- Quick-release foot on top of a drone's camera mount. Datum: centre of the mount's top face; y aft, z up.
- Below: four M3 inserts at x = ±9, y = ±13.
- Above: a flat plate at z = 6.5. Under it is a nylon dovetail slot, 38.9 mm wide at the plate and 32.0 mm wide 6 mm lower, running from y = -22 to an open rear at y = 22.
- A thumb screw presses on the left flank at z = 3.2.
- Safety catch: a sprung lever along x = -21, whose 2 mm barb points inward with its holding face at y = 62.3.
- A 14 mm connector at the centre mates with sprung contacts, 8.3 mm wide over all, that it presses to 0.4 mm below the plate. Free, they hang lower, and they must touch no metal as the foot slides in.
- Load: 24 N down. Fitted by hand, often. 100 a year.

Repeated clamping under a thumb screw would dent a plastic foot, so this one is milled from 6061 aluminium.

The dovetail is 36 mm wide at the top with 60° flanks. It is narrower than its slot, so it slides freely. The screw's push on the sloping flank then wedges it sideways and up against the plate. The nose tapers 2.5 mm on each side and is ramped on top, so it finds the slot by feel.

Behind the dovetail only a 2 mm tongue goes on. It narrows to 5 mm and ends at y = 62, 0.3 mm ahead of the catch's barb, which overlaps it by 1.7 mm. The tongue swells out only near its end, so the foot is well into the slot before it meets the lever.

A channel 10 mm wide and 1.5 mm deep runs from the nose to the connector hole, and the contacts pass along it. They clear its floor only if they hang less than 1.5 mm below the plate when free. The screw heads sit in 2.1 mm counterbores, below the sliding face.

The part in build123d (millimetres):

```python
"""Shoe."""

import math
from build123d import *

M3_CLEAR = 3.4


def sin(angle):
    return math.sin(math.radians(angle))


def cos(angle):
    return math.cos(math.radians(angle))


LEVER_X = -21
SHOE_W, SHOE_FRONT, SHOE_NECK_REAR, SHOE_REAR, SHOE_LAND, SHOE_H, SHOE_FLANK = 36, -22, 20, 42, 2, 6.5, 30  # a 60 degree dovetail
SHOE_NOSE, SHOE_NOSE_L, SHOE_RAMP, CHANNEL_W, CHANNEL_DEEP = 2.5, 6, 1.2, 10, 1.5
TONGUE_W, TONGUE_END, TONGUE_RAMP = 5, 62, 12
SHOE_SCREWS = (18, 26)
SHOE_SINK = 2.1
CATCH_PLAY = 0.3
CONTACT_D = 14


def block(xs, ys, zs, mode=Mode.ADD):
    """A pad or pocket between two values on each axis."""
    with Locations(tuple(sum(pair) / 2 for pair in (xs, ys, zs))):
        Box(*(abs(b - a) for a, b in (xs, ys, zs)), mode=mode)


def both(size):
    return -size / 2, size / 2


def four(x, y):
    return [(x, -y), (x, y), (-x, y), (-x, -y)]


def grid(size):
    return four(size[0] / 2, size[1] / 2)


def flank_x(z):
    """Half the dovetail's width, z below the flat plate above the foot."""
    return SHOE_W / 2 - (z - SHOE_LAND) * sin(SHOE_FLANK) / cos(SHOE_FLANK)


def dovetail(y, deep, port, starboard):
    """The dovetail's section at y, down from z = deep, wider by port and starboard."""
    with BuildSketch(Plane.XZ.offset(-y)) as sketch:
        Polygon((-flank_x(deep) - starboard, 0), (flank_x(deep) + port, 0), (flank_x(0) + port, deep), (-flank_x(0) - starboard, deep), align=None)
    return sketch.sketch


def shoe_outline():
    """The nose is tapered. Only the tongue's end swells out to the barb, so the shoe is well in its slot before it meets the lever."""
    x, catch = SHOE_W / 2, LEVER_X + CATCH_PLAY
    with BuildSketch() as sketch:
        Polygon((x - SHOE_NOSE, SHOE_FRONT), (x, SHOE_FRONT + SHOE_NOSE_L), (x, SHOE_REAR), (catch + TONGUE_W, TONGUE_END), (catch, TONGUE_END), (catch, TONGUE_END - 1),
                (-x, TONGUE_END - TONGUE_RAMP), (-x, SHOE_FRONT + SHOE_NOSE_L), (SHOE_NOSE - x, SHOE_FRONT), align=None)
        fillet(sketch.vertices().sort_by_distance((-x, TONGUE_END - TONGUE_RAMP, 0))[0], 20)
    return sketch.sketch


with BuildPart() as shoe:
    extrude(shoe_outline(), SHOE_H, dir=(0, 0, 1))
    extrude(dovetail(SHOE_FRONT, SHOE_H, 0, 0), SHOE_NECK_REAR - SHOE_FRONT, dir=(0, 1, 0), mode=Mode.INTERSECT)
    extrude(Pos(0, 0, SHOE_H) * shoe_outline(), SHOE_LAND, dir=(0, 0, -1))
    split(bisect_by=Plane((0, SHOE_FRONT, SHOE_H - SHOE_RAMP), z_dir=(0, -sin(30), cos(30))), keep=Keep.BOTTOM)  # leads the nose under the flat plate
    block(both(CHANNEL_W), (SHOE_FRONT, 0), (SHOE_H - CHANNEL_DEEP, SHOE_H), Mode.SUBTRACT)  # way for the spring contacts, which must touch no metal
    Hole((CONTACT_D + 0.1) / 2)
    with Locations(*[(x, y, SHOE_H) for x, y in grid(SHOE_SCREWS)]):
        CounterBoreHole(M3_CLEAR / 2, 3, SHOE_SINK)

result = shoe.part
```
